- Holds the ball screw's thrust bearings inside the rear end of an actuator's barrel. Datum: the barrel's rear face.
- Barrel: a seat 94 mm across, 35.2 mm deep from the datum.
- Belt housing, on the datum: floor 16 mm thick with a 66 mm bore, six evenly spaced 6.6 mm holes on a 78 mm circle, two of them level with the axis, and a 6.2 mm hole for a locating pin on the same circle, straight below the axis.
- Bearing pair: 52 mm outside, 30 mm long together, front face 26 mm ahead of the datum. A threaded ring, M56 x 1.5 and 12 mm long, clamps it from behind.
- Front: a rubbery stop with a foot 50 mm across and 5 mm long; the screw's 32 mm thread ends at the bearings.
- Thrust: 6.4 kN both ways; about 19 kN from the stop in a crash.
- 500 a year.

Belt and screw run true only if the barrel seat, housing bore, bearings and clamping thread share one axis. I therefore turn the block's two spigots, bearing seat and thread in one chucking, from 6061-T6 bar. The holes follow on the mill.

The body is 93.96 mm across and 35 mm long, and a boss of 65.96 mm goes on through the housing's floor. The bearing seat ends 3 mm short of the pair, so the ring reaches the outer race before it runs out of thread.

In front, a barbed recess 5 mm deep grips the stop's foot. Between it and the bearing shoulder 4 mm of metal remain. When the rod pulls, this web is sheared by 6,400 N / (π x 50 x 4 mm) = 10 MPa. In a crash the stop's foot pushes it the other way, with up to 19,000 N / (π x 50 x 4 mm) = 30 MPa. 6061-T6 yields in shear at about 160 MPa, so it holds.

Six M6 threads, 16 mm deep, hold the block to the housing, at 53 MPa in the screws. When the rod pushes, or the stop is hit, the block simply leans on the housing. A pressed 6 mm dowel finds the hole positions.

The part in FreeCAD (millimetres):

```python
"""Bearing block. z = 0 is its front face, and z points to the rear: the barrel's rear face is at z = 35. y points up."""

import math
import FreeCAD as App
import Part
from FreeCAD import Vector

STROKE = 200
RESERVE = 5  # from each end of the stroke to its bumper; the drive brakes from full speed in 4
EXTENDED = 30
LEAD_IN = 0.5
SLIP = 0.04  # clearance of spigots
BUMPER_PRESS, BARB, BARB_RAMP, BARB_L = 0.1, 0.6, 1.5, 2  # the rim of a bumper's recess bites into it
TAP_DRILL = {4: 3.3, 5: 4.2, 6: 5, 8: 6.8, 10: 8.5}
PITCH = {4: 0.7, 5: 0.8, 6: 1, 8: 1.25, 10: 1.5}
BARREL_L = 346
SEAT_D = 94
FRONT_BUMPER_L = 20
FRONT_BUMPER_Z = -24
NUT_FLANGE_T = 13
NUT_M = 8
CARRIER_L = 74
CARRIER_X = FRONT_BUMPER_Z + FRONT_BUMPER_L + RESERVE + STROKE - EXTENDED
REAR_BUMPER_D = 50
REAR_BUMPER_SUNK = 5
REAR_BUMPER_TRAVEL = 10
REAR_BUMPER_L = REAR_BUMPER_SUNK + REAR_BUMPER_TRAVEL + NUT_M  # it reaches in between the nut screws' heads
REAR_BUMPER_X = CARRIER_X + EXTENDED + RESERVE + CARRIER_L + NUT_FLANGE_T
BLOCK_X = REAR_BUMPER_X + REAR_BUMPER_L - REAR_BUMPER_SUNK
BLOCK_L = BARREL_L - BLOCK_X
BLOCK_WALL, BLOCK_THROAT, BOSS_D, BOSS_L = 9, 34, 66, 16
BLOCK_CIRCLE, BLOCK_M, BLOCK_SCREWS, BLOCK_THREAD_L = 78, 6, 6, 16
BLOCK_DOWEL = (0, -BLOCK_CIRCLE / 2)
BLOCK_DOWEL_SEAT_L, BLOCK_DOWEL_DRILL_L = 12, 14
BEARING_D = 52
BEARING_W = 15
ABUTMENT_D = 45
RETAINER_M = 56
BLOCK_THREAD_Z = BLOCK_WALL + 2 * BEARING_W - 3
BLOCK_OUTSIDE = [(SEAT_D - SLIP - 2 * LEAD_IN, 0), (SEAT_D - SLIP, LEAD_IN), (SEAT_D - SLIP, BLOCK_L - LEAD_IN),
                 (SEAT_D - SLIP - 2 * LEAD_IN, BLOCK_L), (BOSS_D - SLIP, BLOCK_L), (BOSS_D - SLIP, BLOCK_L + BOSS_L - 1),
                 (BOSS_D - SLIP - 2, BLOCK_L + BOSS_L)]
BLOCK_RECESS = (REAR_BUMPER_D, 0, REAR_BUMPER_SUNK)  # diameter, mouth, floor
BLOCK_BORE = [(BLOCK_THROAT, REAR_BUMPER_SUNK), (BLOCK_THROAT, BLOCK_WALL - 1), (ABUTMENT_D, BLOCK_WALL - 1), (ABUTMENT_D, BLOCK_WALL),
              (BEARING_D, BLOCK_WALL), (BEARING_D, BLOCK_THREAD_Z - LEAD_IN), (BEARING_D + 2 * LEAD_IN, BLOCK_THREAD_Z),
              (RETAINER_M, BLOCK_THREAD_Z), (RETAINER_M, BLOCK_L + BOSS_L - LEAD_IN),
              (RETAINER_M + 2 * LEAD_IN, BLOCK_L + BOSS_L)]
DOWEL_D = 6
DOWEL_PRESS = 0.02
DOWEL_DRILL = DOWEL_D - 0.2


def on_circle(d, angles):
    return [(d / 2 * math.cos(math.radians(a)), d / 2 * math.sin(math.radians(a))) for a in angles]


BLOCK_HOLES = on_circle(BLOCK_CIRCLE, range(0, 360, 360 // BLOCK_SCREWS))


def half_section(outline):
    """The face that is revolved about z."""
    points = [Vector(d / 2, 0, z) for d, z in outline]
    return Part.Face(Part.makePolygon(points + points[:1]))


def barbed_recess(d, mouth, floor):
    """A bumper's seat, from its mouth to its floor"""
    ramp, barb = (mouth + math.copysign(depth, floor - mouth) for depth in (BARB_RAMP, BARB_L))
    return [(d + 2 * LEAD_IN, mouth), (d - 2 * BARB, ramp), (d - 2 * BARB, barb), (d - BUMPER_PRESS, barb), (d - BUMPER_PRESS, floor)]


def drilled(d, depth):
    """A blind hole down from z = 0, with the point of a 140 degree drill."""
    section = half_section([(0, 0), (d, 0), (d, -depth), (0, -depth - point(d))])
    return section.revolve(Vector(0, 0, 0), Vector(0, 0, 1), 360)


def point(d):
    return d / 2 * math.tan(math.radians(20))


def drill_depth(m, length):
    return length + 2 * PITCH[m]


def tapped(m, length):
    """A blind tapped hole down from z = 0."""
    return drilled(TAP_DRILL[m], drill_depth(m, length)).fuse(Part.makeCylinder(m / 2, length, Vector(0, 0, -length)))


section = half_section(BLOCK_OUTSIDE + (barbed_recess(*BLOCK_RECESS) + BLOCK_BORE)[::-1])
block = section.revolve(Vector(0, 0, 0), Vector(0, 0, 1), 360)
for x, y in BLOCK_HOLES:
    block = block.cut(tapped(BLOCK_M, BLOCK_THREAD_L).translated(Vector(x, y, BLOCK_L)))
dowel_seat = Part.makeCylinder((DOWEL_D - DOWEL_PRESS) / 2, BLOCK_DOWEL_SEAT_L, Vector(0, 0, -BLOCK_DOWEL_SEAT_L))
dowel_hole = drilled(DOWEL_DRILL, BLOCK_DOWEL_DRILL_L).fuse(dowel_seat)
block = block.cut(dowel_hole.translated(Vector(*BLOCK_DOWEL, BLOCK_L)))

result = block.removeSplitter()
Part.show(result)
```
